Inside a cabinet door, a quarter turn of an 8 mm square spindle must draw back two lock rods and release the neighbouring door. From the spindle's axis and the seat on its shoulder, the rods run to guides 354 mm above and 404 mm below, are pinned with 5 mm pins and enter the frame by 16 mm when locked; the neighbour's lip lies 38 to 56 mm to one side, its back 0.5 mm in front of the seat, and there is 14 mm of room behind the seat. A hand may put 50 N on the 89 mm lever, a push on a locked rod must not turn the spindle, and 6,000 are used a year.

One flat part can do both jobs: two opposite crank arms for the rods, and a tongue at right angles for the lip. It is blanked from 3 mm S235 steel, bent once and zinc plated.

- **Cranks.** Pins at 22 mm give a stroke of about 22.6 mm, so the rods leave the frame with 6.6 mm to spare. When locked, pins and spindle are in line with the rods, and a push on a rod has no lever. When unlocked, the arm's end at 31 mm clears the lip at 38 mm.
- **Tongue.** It is 20 mm wide and flat to 43 mm, which covers 5 mm of the lip. Beyond that its tip leans back by 20 degrees, so that it rides behind a lip that lies slightly too deep.
- **Strength.** With the crank square to a jammed rod, the pin hole sees 50 x 89 / 22 / (5 x 3) = 13 MPa; nearer dead centre, more.

CAD program (FreeCAD, mm):

```python
"""Cam. Two crank arms and a tongue, whose tip is bent back as a ramp."""

import FreeCAD as App
import Part
from FreeCAD import Vector

BLANK_R = 4
SQUARE = 8
CRANK = 22
CRANK_W = 18
PIN_D = 5
CAM_T = 3
TONGUE, TONGUE_W, RAMP_AT, RAMP = 57, 20, 43, 20

tongue = Part.makeBox(TONGUE_W, RAMP_AT, CAM_T, Vector(-TONGUE_W / 2, -RAMP_AT, 0))
inner_corners = App.BoundBox(
    -TONGUE_W / 2 - 1, -CRANK_W / 2 - 1, -1,
    TONGUE_W / 2 + 1, -CRANK_W / 2 + 1, CAM_T + 1,
)

r = CRANK_W / 2
outline = Part.Wire([
    Part.LineSegment(Vector(-CRANK, -r, 0), Vector(CRANK, -r, 0)).toShape(),
    Part.Arc(Vector(CRANK, -r, 0), Vector(CRANK + r, 0, 0), Vector(CRANK, r, 0)).toShape(),
    Part.LineSegment(Vector(CRANK, r, 0), Vector(-CRANK, r, 0)).toShape(),
    Part.Arc(Vector(-CRANK, r, 0), Vector(-CRANK - r, 0, 0), Vector(-CRANK, -r, 0)).toShape(),
])
cam = Part.Face(outline).extrude(Vector(0, 0, CAM_T))
cam = cam.fuse(tongue).removeSplitter()
cam = cam.makeFillet(BLANK_R, [e for e in cam.Edges if inner_corners.isInside(e.CenterOfMass)])

hole_w = SQUARE + 0.1
cam = cam.cut(Part.makeBox(hole_w, hole_w, CAM_T, Vector(-hole_w / 2, -hole_w / 2, 0)))
for x in (-CRANK, CRANK):
    cam = cam.cut(Part.makeCylinder(PIN_D / 2 + 0.1, CAM_T, Vector(x, 0, 0)))

bend_centre = Vector(0, -RAMP_AT, 2 * CAM_T)
bend_axis = Vector(-1, 0, 0)

section = Part.makePolygon([
    Vector(-TONGUE_W / 2, -RAMP_AT, 0),
    Vector(TONGUE_W / 2, -RAMP_AT, 0),
    Vector(TONGUE_W / 2, -RAMP_AT, CAM_T),
    Vector(-TONGUE_W / 2, -RAMP_AT, CAM_T),
    Vector(-TONGUE_W / 2, -RAMP_AT, 0),
])
bend = Part.Face(section).revolve(bend_centre, bend_axis, RAMP)

tip = Part.makeBox(TONGUE_W, TONGUE - RAMP_AT, CAM_T, Vector(-TONGUE_W / 2, -TONGUE, 0))
tip_corners = [
    e for e in tip.Edges
    if e.BoundBox.ZLength > CAM_T / 2 and e.CenterOfMass.y < -TONGUE + 0.1
]
tip = tip.makeFillet(BLANK_R, tip_corners)
ramp = tip.rotated(bend_centre, bend_axis, RAMP)

result = cam.fuse(bend).fuse(ramp).removeSplitter()
Part.show(result)
```
